Each of the three main drives of a painting robot needs a wheel that passes the motor's torque to a hollow reducer, which makes 600 a year. The motor's pinion has 23 teeth of module 2 and stands 125 mm off the reducer's axis; the reducer's input ends in a 83.96 mm pilot, which stands 4 mm out of the reducer's face, with a 63 mm bore and four M5 threads on a 76 mm circle, and a tube of up to 60 mm passes through the middle. The wheel runs in semi-fluid grease at up to 680 rpm with 68 Nm at peak, in a room 212 mm across and 18 mm high in which the screw heads must fit too. On one of the drives the 16 mm heads of eight M10 screws, on a 116 mm circle, also reach 4 mm into the wheel's width from the side away from the reducer, and turn against it.

At 125 mm centres and module 2, a 23-tooth pinion leaves 102 teeth for the wheel, 208 mm over the tips. That clears the room by 2 mm all round.

The peak of 68 Nm puts 667 N on the teeth. Over a 14 mm face this is only some 50 MPa at the root, so wear matters more than strength. I take 16MnCr5, turned, hobbed and case-hardened.

Height is the tight dimension. A recess 176 mm wide and 6 mm deep takes the 5 mm screw heads inside the gear's own width and leaves an 8 mm web, 6 mm at the screws. It also takes the M10 heads, which span 132 mm and stay 2 mm off the web. On the other side an 84.04 mm register, 2 mm deep, centres the wheel on the reducer's pilot with 0.08 mm of play. The 63 mm bore matches the reducer's and stays 1.5 mm clear of the tube.

The model, in build123d:

```python
"""Centre gear. Its face toward the reducer lies on z = 0, and the register's floor, which sits on the reducer's input, on z = -2."""

import math
from build123d import *

SUB = Mode.SUBTRACT
UP = (Align.CENTER, Align.CENTER, Align.MIN)
OVER = Rot(180, 0, 0)


def sin(degrees):
    return math.sin(math.radians(degrees))


def cos(degrees):
    return math.cos(math.radians(degrees))


def polar(radius, degrees):
    return radius * cos(degrees), radius * sin(degrees)


def circle(pcd, angles):
    return [polar(pcd / 2, a) for a in angles]


def spaced(count, start=0.0):
    return [start + k * 360 / count for k in range(count)]


CLEAR = {3: 3.4, 4: 4.5, 5: 5.5, 6: 6.6, 8: 9, 10: 11, 12: 13.5, 16: 17.5, 20: 22}
GROOVE_W = 1.3
MODULE = 2
WHEEL_TEETH = 102
WHEEL_WIDTH = 14
BACKLASH = 0.16
INPUT_D, INPUT_BORE, INPUT_PILOT, INPUT_BOLTS = 84, 63, 2, circle(76, spaced(4, 45))


def at(points, z=0.0, frame=Location(), down=False):
    """Places on the face at z of a frame; their z points out of the material."""
    return [frame * Pos(x, y, z) * (OVER if down else Location()) for x, y in points]


def disc(d, z0, z1, points=((0, 0),), frame=Location(), mode=Mode.ADD):
    with Locations(*at(points, z0, frame)):
        Cylinder(d / 2, z1 - z0, align=UP, mode=mode)


def bore(d, z0, z1, points=((0, 0),), frame=Location()):
    disc(d, z0, z1, points, frame, SUB)


def outline(points, frame=Location()):
    return frame * Face(Wire.make_polygon([Vector(*p) for p in points]))


def run(z, *steps):
    """Corners (diameter, z) of a stepped contour that starts at z; each step is (diameter, the z at which it ends)."""
    ends = [z, *(end for _, end in steps)]
    return [(d, v) for (d, _), a, b in zip(steps, ends, ends[1:]) for v in (a, b)]


def half_section(outside, inside=0, lead=0.4):
    """The face that is revolved for a turned piece. inside: corners, or a plain bore. Square outer corners get a lead-in, except at narrow grooves."""
    if not isinstance(inside, list):
        inside = [(inside, outside[0][1]), (inside, outside[-1][1])]
    loop, points = [Vector(d / 2, z) for d, z in outside + inside[::-1]], []
    for k, here in enumerate(loop):
        before, back, on, after = (loop[(k + i) % len(loop)] for i in (-2, -1, 1, 2))
        come, go = here - back, on - here
        grooved = any(abs(abs(a.Y - b.Y) - GROOVE_W) < 1e-6 for a, b in ((before, back), (on, after)))
        if lead and here.X > 0 and come.cross(go).Z > 0 and abs(come.dot(go)) < 1e-9 and min(come.length, go.length) > 2.2 * lead and not grooved:
            points += [here - come.normalized() * lead, here + go.normalized() * lead]
        else:
            points.append(here)
    return outline([(p.X, 0, p.Y) for p in points])


def involute(module, teeth, radius, backlash):
    """Half the angle that a tooth fills at a radius, in radians."""
    pitch = module * teeth / 2
    roll = [math.acos(min(1, pitch * cos(20) / r)) for r in (pitch, radius)]
    return (math.pi * module / 2 - backlash / 2) / (2 * pitch) + math.tan(roll[0]) - roll[0] - math.tan(roll[1]) + roll[1]


def spur_gaps(module, teeth, z, backlash=BACKLASH):
    """What the hob takes from a blank: all outside the teeth, of which one points along x."""
    pitch = module * teeth / 2
    root, tip = pitch - 1.25 * module, pitch + 1.1 * module
    start, edges = max(root, pitch * cos(20)), []
    for a in spaced(teeth):
        left, right = ([(*polar(r, a + side * math.degrees(involute(module, teeth, r, backlash))), z) for r in (root, start, (2 * start + tip) / 3, tip)] for side in (-1, 1))
        following = (*polar(root, a + 360 / teeth - math.degrees(involute(module, teeth, root, backlash))), z)
        edges += [Edge.make_three_point_arc(*left[1:]), Edge.make_line(left[3], right[3]), Edge.make_three_point_arc(*right[1:]), Edge.make_line(right[0], following)]
        edges += [Edge.make_line(*flank[:2]) for flank in (left, right) if start > root]
    return Face(Wire.make_circle(tip + module, Plane.XY.offset(z)), [Wire(edges)])


def rise(face, height, mode=Mode.ADD):
    """Extrudes a level face upward."""
    extrude(face, height, dir=(0, 0, 1), mode=mode)


with BuildPart() as p:
    revolve(half_section(run(-WHEEL_WIDTH, (MODULE * (WHEEL_TEETH + 2), 0)), run(-WHEEL_WIDTH, (176, -8), (INPUT_BORE, -INPUT_PILOT), (INPUT_D + 0.04, 0))), Axis.Z)
    bore(CLEAR[5], -8, 0, INPUT_BOLTS)
    rise(spur_gaps(MODULE, WHEEL_TEETH, -WHEEL_WIDTH), WHEEL_WIDTH, SUB)

result = p.part
```
